Between a welding torch's copper neck and its contact tip sits one small part that passes on the current and lets the gas out. Distances run forward from the neck's end face.

- Neck: Ø16, with an M10 x 1 thread inside, 13.5 mm deep.
- Contact tip: M8 thread 9 mm long; its shoulder seats at 13 mm.
- A ceramic sleeve of 15 mm bore surrounds the part from 0.5 to 10 mm.
- A Ø4 wire liner is pushed through from behind, blind, into the tip's rear.
- Argon arrives round the liner, 20 l/min, and must leave evenly round the tip.
- Current: 400 A at 60% duty.
- It is changed with a spanner.
- 500 a year, without spares.

For 400 A beside the arc the choice is copper, turned from bar.

The rear has an M10 x 1 thread, 11.5 mm long, and a Ø12.5 shoulder that presses on the neck's face, so current crosses there as well as in the thread. A 60° funnel, 8.4 mm wide, leads the liner into the 6 mm bore.

The M8 thread is tapped 10.5 mm deep, so the 9 mm tip seats on its shoulder before it runs out of thread.

Four Ø2 holes lie 2.5 mm ahead of the neck, behind the tip's end. Gas leaves there in four directions at about 27 m/s. The M8 thread ends level with them, and the copper left there is at least 54 mm²: 7.4 A/mm² at most. The thinnest copper is in the M10 thread's relief, just behind the shoulder: a wall of 0.9 mm, 21 mm². If the thread had to carry all the current, that would be 19 A/mm², but the relief is only 1.5 mm long and makes about 0.2 W.

Outside, 1.25 mm remains to the ceramic for the gas. Two flats, 11 mm across, take the spanner.

The model, in FreeCAD:

```python
"""Tip holder; z runs forward, with the neck's end face at z = 30."""

from math import radians, tan

import FreeCAD as App
import Part
from FreeCAD import Vector

PITCH = 1.25
LEAD_IN = 0.5
RELIEF = 1.5
FUNNEL = 60  # the cones that lead wire and liner in
CONDUCTOR_ENDS = (-122, 30)
TIP_S = 43
TIP_M = 8
TIP_THREAD = 9
HOLDER_THREAD, HOLDER_MOUTH, HOLDER_TAP = 11.5, 8.4, TIP_THREAD + 1.5


def cone_depth(wide, narrow, angle=FUNNEL):
    return (wide - narrow) / 2 / tan(radians(angle / 2))


face, rear = CONDUCTOR_ENDS[1], CONDUCTOR_ENDS[1] - HOLDER_THREAD

# A blind metric thread, with its core hole drilled two pitches deeper.
core = 6.85
thread_end = TIP_S - HOLDER_TAP
core_end = thread_end - 2 * PITCH

# The half section of the round piece, from corners (diameter, z).
corners = [
    (6, rear + cone_depth(HOLDER_MOUTH, 6)),
    (HOLDER_MOUTH, rear),
    (10 - 2 * LEAD_IN, rear),
    (10, rear + LEAD_IN),
    # the relief that the fine thread ends in at its shoulder
    (10, face - RELIEF),
    (10 - 1.4, face - RELIEF),
    (10 - 1.4, face),
    (12.5, face),
    (12.5, TIP_S - LEAD_IN),
    (12.5 - 2 * LEAD_IN, TIP_S),
    # the tapped hole, which ends in the drill's point
    (TIP_M, TIP_S),
    (TIP_M, thread_end),
    (core, thread_end),
    (core, core_end),
    (6, core_end - (core - 6) / 2 * tan(radians(20))),
]
points = [Vector(d / 2, 0, z) for d, z in corners]
profile = Part.Face(Part.makePolygon(points + points[:1]))
body = profile.revolve(Vector(0, 0, 0), Vector(0, 0, 1), 360)

# Radial holes
hole = Part.makeCylinder(1, 5, Vector(7, 0, face + 2.5), Vector(-1, 0, 0))
cutters = [hole.rotated(Vector(0, 0, 0), Vector(0, 0, 1), 45 + 90 * k) for k in range(4)]

# Flats at the front end
for x in (-6.5, 6.5):
    cutters.append(Part.makeBox(2, 12, 6, Vector(x - 1, -6, TIP_S - 6)))

result = body.cut(cutters)
Part.show(result)
```
